A hoist has an upright aluminium plate on each side, 340 x 350 mm with its corners cut by 50. Each needs a cover, and one shape must serve both: 400 a year, with no more than €5,000 for tooling.

Datum: the plate's middle and outer face, y up. M4 threads are at x = ±128, y = ±133. The cover's rim stands 4 mm off the plate on spacers, over a 7 mm wide foam strip.

To be covered on one side: a motor 80 mm square about y = 15, ending 186 mm out. On the other: a drive from x = -103 to -53, 142 out; low gear down to y = -143, 60 out; wire loops to 174 near the middle.

Stay within 245 mm of the plate. Expect dust, splashes, knocks and 40 K of warming. A mains fault inside must not set it alight.

At 400 a year a moulding tool doesn't fit €5,000, but a forming tool can. I vacuum-form 6 mm flame-retardant ABS (V0) over a raised tool, then trim and drill it. The 3 mm wall in the program is what is left after forming: a frame of about 400 x 410 mm holds 0.16 m² of sheet, which stretches to about 0.34 m², so 6 mm ends near 2.8 mm on average, and 3 mm sheet would end near 1.4. The corners end thinner: measure them on the first part, and use a grade that is rated V0 at that thickness.

The body is 294 x 304 mm at the foot and 215 high, so it ends 219 mm from the plate and clears the motor by about 25 mm. The walls draw in by 3° up to 160 mm, so the part comes off the tool as it shrinks on. That still leaves room beside the drive. Above that they lean in more, and a roof of two 9° slopes closes the top. Inner edges have 8 mm radii, to limit thinning.

The rim stands only 4 mm proud along the sides, over the foam, and widens at the corners for the screws. Their holes are 5.5 mm for M4, because ABS grows about 0.6 mm more than the plate between them.

CAD program (build123d, mm):

```python
"""Hoist cover. z = 0 is the rim's underside, 4 mm off the plate's outer face; x and y are as in the brief."""

import functools
import math
from build123d import *

CLEAR = {3: 3.4, 4: 4.5, 5: 5.5, 6: 6.6, 8: 9, 10: 11, 12: 13.5, 16: 17.5, 20: 22}
DOWN = (Align.CENTER, Align.CENTER, Align.MAX)


def polar(r, angle):
    return r * math.cos(math.radians(angle)), r * math.sin(math.radians(angle))


def four(x, y, middle=(0, 0)):
    return [(middle[0] + i * x, middle[1] + j * y) for i, j in ((1, 1), (-1, 1), (-1, -1), (1, -1))]


COVER_SCREWS = four(128, 133)
COVER_X, COVER_Y, COVER_CUT, COVER_T, COVER_R, COVER_DRAFT = 147, 152, 56, 3, 8, 3
COVER_H, COVER_SKIRT, COVER_ROOF, COVER_FLANGE, COVER_EAR = 215, 160, 9, 4, 34


def outline(corners, plane=Plane.XY):
    """A polygon; a third number rounds that corner."""
    with BuildSketch(plane) as sketch:
        Polygon(*[c[:2] for c in corners], align=None)
        for x, y, r in (c for c in corners if len(c) == 3):
            fillet(sketch.vertices().sort_by_distance((x, y, 0))[0], r)
    face = sketch.sketch.face()
    return face if face.normal_at().dot(plane.z_dir) > 0 else -face


def octagon(x, y, cut, r, z=0):
    return outline([(i * a, j * b, r) for i, j in ((1, 1), (-1, 1), (-1, -1), (1, -1)) for a, b in ((x, y - cut), (x - cut, y))[::i * j]], Plane.XY.offset(z))


def face_at(origin, out):
    return Plane(origin=origin, z_dir=out)


def level(z):
    return Plane.XY.offset(z)


def holes(face, points, d, depth):
    """Round holes that go into a face."""
    plane, way = face if isinstance(face, tuple) else (face, DOWN)
    with Locations(plane), Locations(*points):
        Cylinder(d / 2, depth, align=way, mode=Mode.SUBTRACT)


def block(x, y, z, mode=Mode.ADD):
    with Locations((sum(x) / 2, sum(y) / 2, sum(z) / 2)):
        Box(abs(x[1] - x[0]), abs(y[1] - y[0]), abs(z[1] - z[0]), mode=mode)


@functools.cache
def cover_form(grow):
    """The cover's faceted body: grow 0 is its inside, COVER_T its outside."""
    inset = COVER_R + COVER_T
    corner = (COVER_X + COVER_Y - COVER_CUT) / math.sqrt(2)
    walls = [(0, COVER_X, 16), (45, corner, 24), (90, COVER_Y, 20), (135, corner, 24), (180, COVER_X, 16), (225, corner, 42), (270, COVER_Y, 48), (315, corner, 42)]  # bearing, distance, lean above the skirt
    facets = [((0, 0, COVER_H), (*polar(math.sin(math.radians(COVER_ROOF)), a), math.cos(math.radians(COVER_ROOF)))) for a in (0, 180)]
    for bearing, distance, lean in walls:
        for z, tilt in ((0, COVER_DRAFT), (COVER_SKIRT, lean)):
            out, rise = polar(1, tilt)
            facets.append(((*polar(distance - z * math.tan(math.radians(COVER_DRAFT)), bearing), z), (*polar(out, bearing), rise)))
    with BuildPart() as part:
        block((-2 * COVER_X, 2 * COVER_X), (-2 * COVER_Y, 2 * COVER_Y), (-20, 2 * COVER_H))
        for origin, normal in facets:
            split(bisect_by=face_at(origin, normal).offset(-inset), keep=Keep.BOTTOM)
        offset(amount=COVER_R + grow, kind=Kind.ARC)
    return part.part


def cover_flange():
    return octagon(COVER_X + COVER_FLANGE, COVER_Y + COVER_FLANGE, COVER_EAR, 18)


with BuildPart() as part:
    add(cover_form(COVER_T))
    split(bisect_by=Plane.XY)
    extrude(cover_flange(), COVER_T)
    add(cover_form(0), mode=Mode.SUBTRACT)
    holes(level(COVER_T), COVER_SCREWS, CLEAR[5], COVER_T)

result = part.part
```
